Each fan shaft of our steam oven passes through the back of the hot chamber, and we need a fixed face there for its seal to rub on.

Take the outer face of the chamber's back as datum. The shaft is 28 mm and turns on a fixed axis. A PTFE ring, 28.1 inside and 56 outside, stays centred on it; a spring presses the ring toward the chamber with 9 to 13 N. Its face stands 60 mm behind the datum when cold. Insulation fills the first 40 mm.

At 230 °C the chamber moves up to 3.4 mm back and 3.4 mm up, while the shaft stays where it is. The part is welded to the chamber, sees steam inside, and must touch the ring all round in every position. Two per oven make 800 a year.

The upward movement settles the diameters. The bore must exceed 28 + 2 × 3.4 = 34.8 mm to miss the shaft, and the outside must stay under 56 - 2 × 3.4 = 49.2 mm to remain on the ring.

A 45 x 1.5 tube lies between these limits. Its 42 mm bore clears the shaft by 7 mm cold and 3.6 mm hot. Its edge keeps 2.1 mm of ring beyond it at worst. It is 304, like a chamber that holds steam, and welds to it easily.

The length is 60 mm, which brings the end through the insulation to the ring. The tube is sawn, and the sealing end is faced on a lathe, because a sawn edge would leak and wear the PTFE. At 13 N on 205 mm² the pressure is only 0.06 MPa.

The model, in CadQuery:

```python
"""Sleeve."""

import cadquery as cq

SHEET = 1.5
SLEEVE_D = 45
SLEEVE_L = 60

d = SLEEVE_D
wall = SHEET
length = SLEEVE_L

result = cq.Workplane("XY").circle(d / 2).circle(d / 2 - wall).extrude(length)
```
